The top of a mower's cutting module needs a cap that steadies two guide rods. Datum: blade axis, z upward from the chassis plane, mm.

- Rods: 6 mm, at (0, ±49.5), already fixed below, ending at z 101.5. Up to 140 N sideways on one.
- A carrier on these rods rises to z 93.
- The 54.5 mm blade motor must come out upward with the cap in place.
- Housing rim at z 89. It has two open pockets, x -19.4 to -12.5 and out to y ±61 at z 22.5, and screw bosses at (-43, ±49). The pockets' walls open upward by 0.5° a side, to x -20.0 to -11.9 and y ±61.6 at the rim.
- Two snap slots go through the housing's channel floor at x 17.3 to 25.7, y ±58 to ±61.9; the floor's underside is at z 79.4. Two notches, y ±37.6 to ±43.5 at the rim, cut the housing's corners at x below -52.7 and reach down past z 80.
- Two leads, 5.6 and 4.7 mm, pass from the middle to a cable channel at (36.5, 49.5). They arrive with plugs fitted, and their grommet needs a 14.6 x 8.2 hole.
- Keep below z 120.
- The cap must stay on while it is being screwed down. We need 60,000 a year.

The cap's real work is holding the rods in place, so location comes first. Two keys enter the housing's pockets with 0.1 mm of fit and set the position of the rod seats. The screws only clamp.

The seats are 6.1 mm bores that start at z 94, 1 mm above the raised carrier. The 0.1 mm of play and a chamfer let the cap drop over both fixed rods. 140 N over 6 x 6.1 mm of contact is 3.8 MPa. Ribs join each seat to the collar and the skirt.

A 72 mm opening lets the motor out with almost 9 mm to spare all round. A 6 mm slot runs from it to the grommet's hole, so each lead is laid in sideways with its plugs on.

Two snap hooks hold the cap until it is screwed. It is moulded in PP-GF30 with a straight pull, and openings above the hooks form their catches.

CAD program (CadQuery, mm):

```python
"""Rear cap."""

import math
import cadquery as cq

WALL = 2.5
RIB_DRAFT = 0.5
RIM = 89.0
TRAY_SIDE = 63.4
CHANNEL_TOP = 79.4
CORNER_Z = 80.0
EAR_Z = 20.0
EAR_BASE_ROOM = [(-19.4, 50), (-12.5, 50), (-12.5, 61), (-19.4, 61)]
CATCH_GAP = 0.3
HOOK_X, HOOK_W, HOOK_T, HOOK_BARB, HOOK_TIP = 21.5, 6.4, 1.8, 0.8, 75.3
HOOK_Y = TRAY_SIDE - WALL + 0.9
CAP_SCREW = (-43, 49)
ST_HEAD = (5.5, 2.4)
ST_CLEAR = 3.3
ROD_D = 6.0
ROD_Y = 49.5
ROD_Z = 3.5
ROD_LENGTH = 98.0
ROD_BOSS_D = 10.6
RODS = [(0, ROD_Y), (0, -ROD_Y)]
CAN_T = 1.5
PHASE_LEAD_D = 5.6
GROMMET_HOLE = (14.6, 8.2)
GROMMET_LIP = 1.0
GROMMET_PITCH = 6.4
CAP_TOP = 97.0
CAP_HALF = [(57, 27, 3), (46.5, 41, 3), (46.5, 64.6, 12), (7.4, 64.6, 2), (2.8, 60.4, 6), (-4, 60.4, 6), (-11, 63.2, 5), (-22, 62.7), (-54.1, 52.7, 14), (-62.1, 34, 3), (-55.2, 29.5, 2)]
CAP_BACK = (-58.8, 0, 200)
BRIDGE_TOP = 104.0
CAP_SIDE = [(-70, 70), (70, 70), (70, CAP_TOP), (17, CAP_TOP), (16.8, BRIDGE_TOP, 1), (-13, BRIDGE_TOP, 30), (-46, CAP_TOP, 30), (-70, CAP_TOP - 1)]
CAP_BLOCK = [(8.3, 62.8), (16.6, 62.8), (16.6, 65.4, 0.8), (8.3, 65.4, 0.8)]
CAP_LUG = [(-59.6, 38), (-55, 38), (-55, 43.1), (-57.4, 43.1)]
CAP_OPENING, CAP_COLLAR_Z, LEAD_SLOT = 72.0, 94.0, PHASE_LEAD_D + 0.4
CAP_KEY_Y, CAP_KEY_DEPTH, CAP_FIT = 59.6, 6.0, 0.1  # two keys in the housing's pockets locate the cap and its rod seats
CAP_GROMMET = (36.5, 49.5)


def slope(degrees):
    return math.tan(math.radians(degrees))


def both(half, middle=None):
    """A whole outline from the half with y > 0."""
    return [*half, *([middle] if middle else []), *[(c[0], -c[1], *c[2:]) for c in reversed(half)]]


def rect(x0, y0, x1, y1, radius=0):
    return [(x0, y0, radius), (x1, y0, radius), (x1, y1, radius), (x0, y1, radius)]


def outline(corners, grow=0.0, plane="XY", origin=(0, 0, 0)):
    """The closed wire through the corners, with its sides moved out by grow."""
    points, ends = [cq.Vector(c[0], c[1]) for c in corners], []
    for k, corner in enumerate(corners):
        u, v = (points[k] - points[k - 1]).normalized(), (points[(k + 1) % len(points)] - points[k]).normalized()
        turn = math.atan2(u.cross(v).z, u.dot(v))
        apex = points[k] + cq.Vector(u.y + v.y, -u.x - v.x) * (grow / (1 + u.dot(v)))
        if len(corner) > 2 and corner[2]:
            radius = max(corner[2] + (grow if turn > 0 else -grow), 0.3)
            reach = radius * math.tan(abs(turn) / 2)
            ends.append((apex - u * reach, apex + (v - u).normalized() * (radius * (1 / math.cos(turn / 2) - 1)), apex + v * reach))
        else:
            ends.append((apex,))
    start = ends[-1][-1]
    sketch = cq.Workplane(plane, origin=origin).moveTo(start.x, start.y)
    for end in ends:
        sketch = sketch.lineTo(end[0].x, end[0].y)
        if len(end) == 3:
            sketch = sketch.threePointArc((end[1].x, end[1].y), (end[2].x, end[2].y))
    return sketch.close()


def drafted(corners, z0, z1, angle, inset=0.0, base=None):
    """Two sections for a loft. The outline is true at base (z0 if left out) and grows with z by angle."""
    return [outline(corners, (z - (z0 if base is None else base)) * slope(angle) - inset, origin=(0, 0, z)).val() for z in (z0, z1)]


def loft(sections):
    return cq.Workplane(obj=cq.Solid.makeLoft(sections, True))


def post(at, d, z0, z1, angle=0.0):
    """A round boss or hole of diameter d at z0, which widens toward z1 by angle."""
    foot, way, height = cq.Vector(*at, z0), cq.Vector(0, 0, 1 if z1 > z0 else -1), abs(z1 - z0)
    if angle:
        return cq.Workplane(obj=cq.Solid.makeCone(d / 2, d / 2 + height * slope(angle), height, foot, way))
    return cq.Workplane(obj=cq.Solid.makeCylinder(d / 2, height, foot, way))


def lead_in(at, d, z, way, size=0.4):
    """The chamfer at the mouth z of a hole that opens toward way."""
    return post(at, d - 0.2, z - way * (size + 0.1), z + way * 0.01, 45)


CAP = both(CAP_HALF, CAP_BACK)


def cap_side(inset=0.0):
    """The cap's side view, seen along Y, as a block across the whole width."""
    return outline(CAP_SIDE, -inset, "XZ", (0, 80, 0)).extrude(160)


def grommet_hole(grow=0.0):
    x, y = CAP_GROMMET
    length, width = GROMMET_HOLE[0] / 2 + grow, GROMMET_HOLE[1] / 2 + grow
    return rect(x - width, y - length, x + width, y + length, width - 0.1)


def cap_body():
    return (
        loft(drafted(CAP_BLOCK, RIM, BRIDGE_TOP, -1))
        .mirror("XZ", union=True)
        .union(loft(drafted(CAP, RIM, BRIDGE_TOP + 1, -1)))
        .intersect(cap_side())
    )


def cap_openings():
    """The middle opening, the screw wells, the gaps behind the hooks, and a slot that lets the leads into the grommet's hole with their plug on."""
    opening = CAP_OPENING / 2
    middle = (
        cq.Workplane("XZ")
        .polyline([(0, CAP_COLLAR_Z - 0.1), (opening, CAP_COLLAR_Z - 0.1), (opening + 0.3, BRIDGE_TOP + 0.1), (0, BRIDGE_TOP + 0.1)])
        .close()
        .revolve(360, (0, 0, 0), (0, 1, 0))
    )
    end = cq.Vector(CAP_GROMMET[0], CAP_GROMMET[1] - GROMMET_PITCH / 2)
    slot = loft(drafted(rect(opening - 2, -LEAD_SLOT / 2, end.Length, LEAD_SLOT / 2), CAP_COLLAR_Z - 0.1, CAP_TOP + 0.1, 2))
    return (
        loft(drafted(rect(HOOK_X - 4.2, HOOK_Y, HOOK_X + 4.8, 68), CHANNEL_TOP - CATCH_GAP, BRIDGE_TOP, RIB_DRAFT))
        .union(post(CAP_SCREW, ST_HEAD[0] + 0.9, RIM + WALL, BRIDGE_TOP, 1))
        .union(post(CAP_SCREW, ST_CLEAR, RIM - 0.1, RIM + WALL, 1))
        .mirror("XZ", union=True)
        .union(middle)
        .union(loft(drafted(grommet_hole(), CAP_TOP - CAN_T - 0.1, CAP_TOP + 0.1, 1)))
        .union(slot.rotate((0, 0, 0), (0, 0, 1), math.degrees(math.atan2(end.y, end.x))))
    )


def make_rear_cap():
    under, catch = CAP_TOP - WALL, CHANNEL_TOP - CATCH_GAP
    # Screw wells, lugs that fill the notches in the housing's corners, and snap hooks
    cap = post(CAP_SCREW, ST_HEAD[0] + 4.7, RIM, BRIDGE_TOP, 1)
    cap = cap.union(loft(drafted(CAP_LUG, CORNER_Z, CAP_TOP, RIB_DRAFT)))
    key = rect(EAR_BASE_ROOM[0][0], CAP_KEY_Y, *EAR_BASE_ROOM[2])
    tip = drafted(key, RIM - CAP_KEY_DEPTH, RIM, RIB_DRAFT, CAP_FIT + 0.6, EAR_Z + WALL)[0]
    cap = cap.union(loft([tip, *drafted(key, RIM - CAP_KEY_DEPTH + 1.5, BRIDGE_TOP, RIB_DRAFT, CAP_FIT, EAR_Z + WALL)]))
    # Seats of the guide rods, ribbed to collar and skirt
    cap = cap.union(post(RODS[0], ROD_BOSS_D - 0.8, CAP_COLLAR_Z, BRIDGE_TOP, 1))
    cap = cap.union(loft(drafted(rect(-0.8, CAP_OPENING / 2 + 1, 0.8, CAP_KEY_Y - 0.5), CAP_COLLAR_Z + 1, BRIDGE_TOP, 1)))
    hook = [(HOOK_Y - HOOK_T + 0.2, HOOK_TIP), (HOOK_Y - 0.5, HOOK_TIP), (HOOK_Y + HOOK_BARB + 0.1, catch - 0.7), (HOOK_Y + HOOK_BARB + 0.11, catch),
            (HOOK_Y + 0.2, catch + 0.5), (HOOK_Y + 0.2, under + 0.5), (HOOK_Y - HOOK_T - 0.2, under + 0.5)]
    cap = cap.union(
        cq.Workplane("YZ", origin=(HOOK_X - HOOK_W, 0, 0))
        .polyline(hook)
        .close()
        .extrude(2 * HOOK_W)
        .intersect(loft(drafted(rect(HOOK_X - HOOK_W / 2, 55, HOOK_X + HOOK_W / 2, 66), HOOK_TIP - 1, CAP_TOP, RIB_DRAFT)))
    )
    cap = cap.mirror("XZ", union=True)
    # Collar round the opening
    cap = cap.union(post((0, 0), CAP_OPENING + 2 * WALL - 0.6, CAP_COLLAR_Z, BRIDGE_TOP, 1))
    cap = cap.intersect(cap_side(1))
    inside = loft(drafted(CAP, RIM, BRIDGE_TOP, -1, inset=WALL - 0.3)).intersect(cap_side(WALL))
    cap = cap.union(cap_body().cut(inside))
    cap = cap.cut(loft(drafted(grommet_hole(GROMMET_LIP + 0.3), CAP_TOP - WALL - 0.1, CAP_TOP - CAN_T, -3)))
    for rod in RODS:
        cap = cap.cut(post(rod, ROD_D + CAP_FIT, CAP_COLLAR_Z, ROD_Z + ROD_LENGTH + 0.4))
        cap = cap.cut(lead_in(rod, ROD_D + CAP_FIT, CAP_COLLAR_Z, -1, 0.8))
    return cap.cut(cap_openings())


result = make_rear_cap()
```
